Two of these grip the rubber cushions, 39 mm across, by which a damper rod hangs in a car's top plate, one above the plate and one below; that makes 40,000 a year. Each is clamped by a 50 Nm nut on the rod's M12 end, between a spacer tube (18 mm outside, 13 mm bore) whose end stands 6.5 mm from the plate's face, and either the nut's 23 mm flange or the rod's shoulder, 15.9 mm across. The lower one works in a 47 mm pocket whose floor is 12.5 mm from the plate, the rod pulls with up to 8.4 kN and leans up to 3° each way, and the parts get wet.

The rod's shoulder is the hard spot. The nut clamps with about 50 / (0.2 x 0.012) = 20.8 kN, and a 12.8 mm hole leaves only 71 mm² on the shoulder: 295 MPa. Mild steel would dent and lose the clamp, so the washer is C45, pressed to shape, hardened and plated.

The middle is flat over about 21 mm, which seats the spacer and all but the edge of the nut's flange. From there the rim leans 20° towards the plate and cups the rubber, which would otherwise spread from under a flat disc.

At 44 mm across it clears the pocket by 1.5 mm all round. The rim then ends 2.7 mm from the plate, so metal meets metal if the cushion is overloaded. With 3 mm sheet there is still 3 mm below the washer, so under a pull the upper washer's rim meets the plate before the lower washer meets the pocket's floor. One thickness and wide bends keep it a simple pressing.

The model, in OpenSCAD:

```openscad
// Dished washer.

$fn = 96;

DISH_T = 3;       // thickness
DISH_ANGLE = 20;  // lean of the rim
DISH_FLAT = 23;   // width of the flat before its corner is rounded
DISH_ROUND = 6;   // inside radius of the bend
WASHER_D = 44;    // its rim is trimmed upright
WASHER_BORE = 12.8;
SLOPE = tan(DISH_ANGLE) / 2;  // of a dish, per mm of diameter
BEND_STEPS = 10;  // facets along each side of the bend

// A pressed disc with its hollow side down; the hollow's flat lies at z = 0.
module dish(d, bore) {
    rim = -(d - DISH_FLAT) * SLOPE;
    flat = DISH_FLAT / 2 - DISH_ROUND * tan(DISH_ANGLE / 2);  // radius where the bend begins

    // A point on the bend, at an angle from upright; both sides bend about one centre.
    function bend(radius, angle) =
        [flat + radius * sin(angle), radius * cos(angle) - DISH_ROUND];

    rotate_extrude()
        polygon([
            [bore / 2, 0],
            for (i = [0 : BEND_STEPS])
                bend(DISH_ROUND, DISH_ANGLE * i / BEND_STEPS),
            [d / 2, rim],
            [d / 2, rim + DISH_T / cos(DISH_ANGLE)],
            for (i = [BEND_STEPS : -1 : 0])
                bend(DISH_ROUND + DISH_T, DISH_ANGLE * i / BEND_STEPS),
            [bore / 2, DISH_T]
        ]);
}

dish(WASHER_D, WASHER_BORE);
```
